- Box for two lithium cells (14.2 x 50, pip 1.0 high, 5.5 wide) under a robot's deck. A reversed cell must touch no plus contact. Parts reach 50 C. 300 a year.
- Datum: deck underside, midway between the wheels; x rear, y right, z down. Floor at z 44.8; keep 15 clear.
- Deck holes, 3.2: (-35, 0), (-23, 31); spare ones at (-38.3, 11), (-0.3, -11). Two leads, 1.7 across, leave rearward at y 0.
- Gearboxes: beyond y ±17.7, behind x -17. Pegs, 4 across, stand 2 inward at x 11, z 12.3. Motor mounts: behind x 10, beyond y ±5.7. Caster post: ahead of x -48. Right wheel: y 40.
- Also inside: contact plates 12.6 square (one 27.4 wide), 0.4 thick, buttons 1 high, springs 2.2 long when pressed, barbs 2.4 wide that stand 0.6 out, solder tags 2.4 wide and 4 long; protection strip 36 x 7 x 1.9; thermal cut-out 15 x 6.4 x 3.1; forward-facing switch panel 18.2 x 26.4 x 1.8, parts reaching 16.5 behind its face.
- Lid under the cells, 1.6 thick: two tongues, 5 wide at 9 pitch, go into the front wall; one 2.9 tapping screw at (12.9, 0).

Side by side at 14.8 pitch, the cells take 29 mm. With 0.4 of play at each side and 1.6 walls the box is 33 wide, 1.2 clear of each gearbox. Its rear corners are chamfered by 2 and pass the pegs by 0.5.

At each plus pole two shoulders stand 7 apart, with the contact's button 0.5 behind them. The 1.0 pip reaches it; a flat end stops short.

The floor is 5.2 thick, with wire channels 3.8 deep that the deck closes, but for its two spare holes, which must take no screw. The channels also take the protection strip; the cut-out lies between the cells. An open notch in one side wall lets a fingertip under a cell.

The switch panel is too tall for the box, so a pod ahead of the right gearbox takes it and leaves 16.6 to the floor. Two captive M3 nuts, one in the floor and one in the pod, meet the deck's holes.

It is printed solid in PETG, which stands 50 C, on its deck face.

CAD program (FreeCAD, mm):

```python
"""Battery holder. Its origin lies on the deck's underside, 19.1 ahead of the brief's datum; x runs to the rear, y to the left (the brief's y runs to the right), z down."""

import math

import FreeCAD as App
import Part
from FreeCAD import Vector

M3_CLEAR = 3.2
TAPPING_PILOT = 2.3
CELL_D = 14.2
CELL_PITCH = 14.8
HOLDER_L = 57.2
HOLDER_W = 33
HOLDER_H = 19.8
HOLDER_WALL = 1.6
HOLDER_FLOOR = 5.2
PEG_CHAMFER, PEG_CHAMFER_INSIDE = 2, 0.9  # the rear corners clear the TT gearboxes' pegs
CELL_Z = HOLDER_FLOOR + CELL_D / 2
SADDLE_W, SADDLE_H, FINGER_X, FINGER_W, FINGER_CORNER = 6, 3.5, -13, 16, 4
HOLDER_SCREWS, HOLDER_NUT_Z, NUT_POCKET_AF, NUT_SLOT_H, NUT_BOSS = [(-15.9, 0), (-3.9, -31)], 2.4, 5.8, 3.2, (8.8, 6.8)  # in the floor, and in the pod
PRINT_PLAY = 0.3
CONTACT_W = 12.6
CONTACT_H = 12.6
CONTACT_SLOT, GUIDE_T, GUIDE_W, DIVIDER_T, PIP_GAP = 0.7, 1.2, 2.4, 1.2, 7
BARB_W = 2.4
BARB_L = 3
BARB_Z = 2.3
CONTACT_X = HOLDER_L / 2 - HOLDER_WALL
CHANNEL_DEPTH, SPINE_W, TAG_LANE_Y, TAG_CHEEK_L, MODULE_BAY_X = 3.8, 9.2, 11, 3, -20
CROSS_CHANNELS, POD_DOOR = [(5.5, 13), (17.5, CONTACT_X)], (-12.5, -1.1)  # from and to, along x
LEAD_GRIP = (4, 1.6)  # the outlet pinches the two battery leads against the deck
CUTOUT_X = -2.5
CUTOUT = (15, 6.4, 3.1)
CUTOUT_Z = 3.4
LID_T = 1.6
LID_TONGUE_W = 5
LID_TONGUE_PITCH = 9
LID_HOOK = 1.3
LID_SCREW_X = 32
LID_BOSS_D = 7
LID_PILOT_DEPTH = 11
POD_FRONT, POD_BACK, POD_Y, POD_W, POD_H, POD_RAIL, POD_HAUNCH = -27.6, 0.5, -27.1, 21.8, 28.2, 1.2, 5
PANEL_T = 1.8
PANEL_X = POD_FRONT + POD_RAIL


def span(x0, x1, y0, y1, z, height):
    """A block between these edges, from z up."""
    return Part.makeBox(x1 - x0, y1 - y0, height, Vector(x0, y0, z))


def block(x, y, z, length, width, height):
    """A block centred on x and y, from z up."""
    return span(x - length / 2, x + length / 2, y - width / 2, y + width / 2, z, height)


def polygon(corners):
    """A flat face with these corners."""
    return Part.Face(Part.makePolygon(corners + corners[:1]))


def upright_edges(solid, x):
    """The block's upright edges at this x."""
    return [e for e in solid.Edges if e.BoundBox.ZLength > 1 and abs(e.CenterOfMass.x - x) < 0.01]


def saddle_section(root, way):
    """The rib in the groove between the cells."""
    corners = [(-SADDLE_W / 2, root), (SADDLE_W / 2, root), (DIVIDER_T / 2, root + way * SADDLE_H), (-DIVIDER_T / 2, root + way * SADDLE_H)]
    return polygon([Vector(0, y, z) for y, z in corners])


def nut_pocket(x, y, height):
    """A hexagon with two flats across x."""
    radius = NUT_POCKET_AF / 2 / math.cos(math.pi / 6)
    angles = [math.radians(30 + 60 * i) for i in range(6)]
    corners = [Vector(x + radius * math.cos(a), y + radius * math.sin(a), HOLDER_NUT_Z) for a in angles]
    return polygon(corners).extrude(Vector(0, 0, height))


inner_w, room_w, room_h = HOLDER_W - 2 * HOLDER_WALL, POD_W - 2 * HOLDER_WALL, POD_H - HOLDER_WALL
pod_in, pod_out, room_back = POD_Y + POD_W / 2, POD_Y - POD_W / 2, POD_BACK - HOLDER_WALL
guide_l, slot_x = CONTACT_SLOT + GUIDE_T, CONTACT_X - CONTACT_SLOT / 2
lane_y, lane_w = (TAG_LANE_Y + SPINE_W / 2) / 2, TAG_LANE_Y - SPINE_W / 2
floor_nut, pod_nut = HOLDER_SCREWS

# Cell bay, with the lid's boss and the wall that takes its tongues
holder = block(0, 0, 0, HOLDER_L, HOLDER_W, HOLDER_H)
holder = holder.makeFillet(HOLDER_WALL, upright_edges(holder, -HOLDER_L / 2))
holder = holder.makeChamfer(PEG_CHAMFER, upright_edges(holder, HOLDER_L / 2))
boss_r = LID_BOSS_D / 2
boss_end = Part.Arc(Vector(LID_SCREW_X, -boss_r, 0), Vector(LID_SCREW_X + boss_r, 0, 0), Vector(LID_SCREW_X, boss_r, 0))
boss_sides = Part.makePolygon([Vector(LID_SCREW_X, boss_r, 0), Vector(0, boss_r, 0), Vector(0, -boss_r, 0), Vector(LID_SCREW_X, -boss_r, 0)])
boss = Part.Face(Part.Wire([boss_end.toShape()] + boss_sides.Edges)).extrude(Vector(0, 0, HOLDER_H))
holder = holder.fuse(boss).removeSplitter()

bay = block(0, 0, HOLDER_FLOOR, 2 * CONTACT_X, inner_w, HOLDER_H)
bay = bay.makeChamfer(PEG_CHAMFER_INSIDE, upright_edges(bay, CONTACT_X))
holder = holder.cut(bay)

saddle_l = 2 * (CONTACT_X - guide_l)
saddle = saddle_section(HOLDER_FLOOR, 1).translated(Vector(-saddle_l / 2, 0, 0)).extrude(Vector(saddle_l, 0, 0))
holder = holder.fuse(saddle).removeSplitter()
holder = holder.cut(Part.makeCylinder(TAPPING_PILOT / 2, LID_PILOT_DEPTH, Vector(LID_SCREW_X, 0, HOLDER_H - LID_PILOT_DEPTH)))

tongue_x = -CONTACT_X - HOLDER_WALL / 2
tongue_wall = block(tongue_x, 0, HOLDER_H, HOLDER_WALL, 2 * LID_TONGUE_PITCH, LID_T + PRINT_PLAY + LID_HOOK)
for way in (-1, 1):
    tongue_wall = tongue_wall.cut(block(tongue_x, way * LID_TONGUE_PITCH / 2, HOLDER_H, HOLDER_WALL, LID_TONGUE_W + 2 * PRINT_PLAY, LID_T + PRINT_PLAY))
holder = holder.fuse(tongue_wall).removeSplitter()

# a fingertip gets under the cell here
finger = span(FINGER_X - FINGER_W / 2, FINGER_X + FINGER_W / 2, inner_w / 2, HOLDER_W / 2, HOLDER_FLOOR, HOLDER_H)
finger = finger.makeFillet(FINGER_CORNER, [e for e in finger.Edges if e.BoundBox.YLength > HOLDER_WALL / 2])
holder = holder.cut(finger)

# Guides for the contact plates, widened to shoulders at the two plus poles
guides, gaps = [], []
for way in (-1, 1):
    guide_x = way * (CONTACT_X - guide_l / 2)
    for side in (-1, 1):
        guides.append(block(guide_x, side * (inner_w - GUIDE_W) / 2, HOLDER_FLOOR, guide_l, GUIDE_W, CONTACT_H))
    guides.append(block(guide_x, 0, HOLDER_FLOOR, guide_l, DIVIDER_T + GUIDE_W, CONTACT_H))
    guides.append(block(guide_x, way * CELL_PITCH / 2, HOLDER_FLOOR, guide_l, inner_w - CELL_PITCH, CONTACT_H))
    gaps.append(block(guide_x, way * CELL_PITCH / 2, HOLDER_FLOOR, guide_l, PIP_GAP, CONTACT_H))
    gaps.append(block(-slot_x, way * CELL_PITCH / 2, HOLDER_FLOOR, CONTACT_SLOT, CONTACT_W + 2 * PRINT_PLAY, CONTACT_H))
gaps.append(block(slot_x, 0, HOLDER_FLOOR, CONTACT_SLOT, CELL_PITCH + CONTACT_W + 2 * PRINT_PLAY, CONTACT_H))
guides = guides[0].multiFuse(guides[1:]).removeSplitter()
for gap in gaps:
    guides = guides.cut(gap)
holder = holder.fuse(guides).removeSplitter()

barb_h = BARB_L + PRINT_PLAY
for x in (-CONTACT_X, CONTACT_X):  # blind pockets for their barbs
    for y in (-CELL_PITCH / 2, CELL_PITCH / 2):
        holder = holder.cut(block(x, y, CELL_Z + BARB_Z - barb_h, 2 * CONTACT_SLOT, BARB_W + 2 * PRINT_PLAY, barb_h))
for x, y in [(-slot_x, -lane_y), (-slot_x, lane_y), (slot_x, lane_y)]:  # slits for their tags, as wide as the channels
    holder = holder.cut(block(x, y, 0, CONTACT_SLOT, lane_w, HOLDER_FLOOR))

# Pod
holder = holder.fuse(span(POD_FRONT, POD_BACK, pod_out, pod_in, 0, POD_H)).removeSplitter()
room = span(PANEL_X, room_back, POD_Y - room_w / 2, POD_Y + room_w / 2, 0, room_h)
for way in (-1, 1):
    room = room.cut(block(PANEL_X + PANEL_T + PRINT_PLAY + POD_RAIL / 2, POD_Y + way * (room_w - POD_RAIL) / 2, 0, POD_RAIL, POD_RAIL, room_h))
holder = holder.cut(room)

# its haunches carry the roof's front edge
mouth_y = room_w / 2 - POD_RAIL
mouth = polygon([
    Vector(POD_FRONT, POD_Y - mouth_y, 0),
    Vector(POD_FRONT, POD_Y + mouth_y, 0),
    Vector(POD_FRONT, POD_Y + mouth_y, room_h - POD_HAUNCH),
    Vector(POD_FRONT, POD_Y + mouth_y - POD_HAUNCH, room_h),
    Vector(POD_FRONT, POD_Y - mouth_y + POD_HAUNCH, room_h),
    Vector(POD_FRONT, POD_Y - mouth_y, room_h - POD_HAUNCH),
])
holder = holder.cut(mouth.extrude(Vector(POD_RAIL, 0, 0)))
nut_boss = span(pod_nut[0] - NUT_BOSS[0] / 2, POD_BACK, pod_out, pod_nut[1] + NUT_BOSS[0] / 2, 0, NUT_BOSS[1])
holder = holder.fuse(nut_boss).removeSplitter()

# Wire channels, and the thermal cut-out's pocket
channels = span(MODULE_BAY_X, CONTACT_X, -inner_w / 2, -SPINE_W / 2, 0, CHANNEL_DEPTH)
outer_corner = min(upright_edges(channels, CONTACT_X), key=lambda e: e.CenterOfMass.y)
channels = channels.makeChamfer(PEG_CHAMFER_INSIDE, [outer_corner])
lanes = [
    span(-CONTACT_X, MODULE_BAY_X, -TAG_LANE_Y, -SPINE_W / 2, 0, CHANNEL_DEPTH),
    span(-CONTACT_X, CROSS_CHANNELS[0][1], SPINE_W / 2, TAG_LANE_Y, 0, CHANNEL_DEPTH),
]
for ends in CROSS_CHANNELS:
    lanes.append(span(*ends, -SPINE_W / 2, TAG_LANE_Y, 0, CHANNEL_DEPTH))
lanes.append(span(*POD_DOOR, POD_Y + room_w / 2, -inner_w / 2, 0, CHANNEL_DEPTH))
channels = channels.multiFuse(lanes).removeSplitter()
channels = channels.cut(span(CONTACT_X - TAG_CHEEK_L, CONTACT_X, SPINE_W / 2 - HOLDER_WALL, SPINE_W / 2, 0, CHANNEL_DEPTH))  # a cheek between the link's tag and the battery leads
holder = holder.cut(channels)
holder = holder.cut(span(CONTACT_X, LID_SCREW_X + LID_BOSS_D, -LEAD_GRIP[0] / 2, LEAD_GRIP[0] / 2, 0, LEAD_GRIP[1]))
# it opens into the first cross channel
holder = holder.cut(span(CUTOUT_X - CUTOUT[0] / 2 - PRINT_PLAY, CROSS_CHANNELS[0][1], -CUTOUT[1] / 2 - PRINT_PLAY, CUTOUT[1] / 2 + PRINT_PLAY, CUTOUT_Z, CELL_D / 2))

# Two through bolts: one nut drops into the floor, the other slides into the pod from the side
holder = holder.cut(nut_pocket(*floor_nut, HOLDER_FLOOR - HOLDER_NUT_Z))
holder = holder.cut(block(*floor_nut, HOLDER_FLOOR, NUT_POCKET_AF, SADDLE_W, SADDLE_H))
nut_slot = span(pod_nut[0] - NUT_POCKET_AF / 2, pod_nut[0] + NUT_POCKET_AF / 2, pod_out, pod_nut[1], HOLDER_NUT_Z, NUT_SLOT_H)
holder = holder.cut(nut_pocket(*pod_nut, NUT_SLOT_H).fuse(nut_slot).removeSplitter())
for x, y in HOLDER_SCREWS:
    holder = holder.cut(Part.makeCylinder(M3_CLEAR / 2, HOLDER_NUT_Z, Vector(x, y, 0)))

result = holder.removeSplitter()
Part.show(result)
```
